Piston for a double-acting air gripper, 1,500 a year. Datum: its lowest point, on the axis, z up.

It runs in a polished 19.05 mm bore between two flat stops 8.35 mm apart, and must travel exactly 3.55 mm between them. Air at 6.9 bar enters through the wall of the bore close to each stop, and has to reach the whole face from rest. To stay clear of the inlets, the outer seal must lie between z 1.36 and 3.6.

A 4.70 mm shaft comes from above and ends at z 2.0. It has an M2.5 thread in its end for a countersunk screw 6 mm long, driven from below. The shaft pushes back with up to 197 N and pulls with 185 N. No air may leak past the screw. Seals are standard nitrile O-rings.

The stops and the travel fix the height: 8.35 - 3.55 = 4.8 mm. Of this, 3.8 mm is the rim, and a boss 8 mm across and 0.5 mm high on each face makes the stop. The air spreads round the boss, so it acts on most of the face from the start.

The rim is 18.95 mm in diameter, 0.05 mm clear of the bore all round. Its groove is 2.0 mm wide at mid-height, z 1.4 to 3.4, inside the permitted band, and takes a 1.5 mm cord.

A 2.8 mm deep socket centres the shaft. A second groove inside it holds a small O-ring round the shaft, which shuts the path along the screw. The 2.0 mm floor takes the screw's countersunk head below the stop face.

The loads are small, so 6061-T6 serves and keeps the moving mass low. Rim, groove and socket are turned in one chucking, which keeps them concentric.

The part in FreeCAD (millimetres):

```python
"""Piston."""

import FreeCAD as App
import Part
from FreeCAD import Vector

INCH = 25.4
M2_5 = (2.5, 0.45, 2.05)
BORE_D = 0.75 * INCH  # anodised and polished
GUIDE_D = 3 / 16 * INCH
GUIDE_LEAD = 0.3  # at the socket's mouth
GLAND_W, GLAND_DEPTH = 2.0, 1.25  # moving seals, squeezed 15 % as stretched
STATIC_W, STATIC_DEPTH = 1.3, 0.77  # static seals, squeezed 22 % as stretched
PISTON_D = BORE_D - 0.1
PISTON_T = 3.8
PISTON_BOSS_D = 8  # a stop on each face, round which the air spreads
PISTON_BOSS_H = 0.5
PISTON_H = PISTON_T + 2 * PISTON_BOSS_H
PISTON_EDGE = 0.3
PISTON_SOCKET = 2.8  # locates the shaft
SOCKET_SEAL_Z = PISTON_H - PISTON_SOCKET / 2
PISTON_SCREW_HOLE = 2.7
PISTON_SCREW_SUNK = 0.15
SHAFT_D = GUIDE_D - 0.06  # 0.03 clear of the socket all round
HEAD_RATIO = 2.24  # head to thread of an ISO 10642 screw


def piston_profile():
    """Radius and height along the piston's outside, from the lower stop face up, without the groove."""
    r, boss, low, high = PISTON_D / 2, PISTON_BOSS_D / 2, PISTON_BOSS_H, PISTON_H - PISTON_BOSS_H
    return [(boss, 0), (boss + PISTON_BOSS_H, low), (r - PISTON_EDGE, low), (r, low + PISTON_EDGE),
            (r, high - PISTON_EDGE), (r - PISTON_EDGE, high), (boss + PISTON_BOSS_H, high), (boss, PISTON_H)]


outline = [(0, 0), *piston_profile(), (0, PISTON_H), (0, 0)]
profile = Part.Face(Part.makePolygon([Vector(x, 0, z) for x, z in outline]))
piston = profile.revolve(Vector(0, 0, 0), Vector(0, 0, 1), 360)

# groove for the moving seal
gland_base = Vector(0, 0, (PISTON_H - GLAND_W) / 2)
gland = Part.makeCylinder(BORE_D / 2 + GLAND_DEPTH, GLAND_W, gland_base)
gland = gland.cut(Part.makeCylinder(BORE_D / 2 - GLAND_DEPTH, GLAND_W, gland_base))
piston = piston.cut(gland)

# screw hole, countersunk at 90 degrees from below
head_r = HEAD_RATIO * M2_5[0] / 2 + PISTON_SCREW_SUNK
piston = piston.cut(Part.makeCylinder(PISTON_SCREW_HOLE / 2, PISTON_H + 2, Vector(0, 0, -1)))
piston = piston.cut(Part.makeCone(head_r, 0, head_r))

# shaft socket with its lead and static seal
lead_r = GUIDE_D / 2 + GUIDE_LEAD
piston = piston.cut(Part.makeCylinder(GUIDE_D / 2, PISTON_SOCKET, Vector(0, 0, PISTON_H - PISTON_SOCKET)))
piston = piston.cut(Part.makeCone(lead_r, 0, lead_r, Vector(0, 0, PISTON_H), Vector(0, 0, -1)))
piston = piston.cut(Part.makeCylinder(SHAFT_D / 2 + STATIC_DEPTH, STATIC_W,
                                      Vector(0, 0, SOCKET_SEAL_Z - STATIC_W / 2)))

result = piston.removeSplitter()
Part.show(result)
```
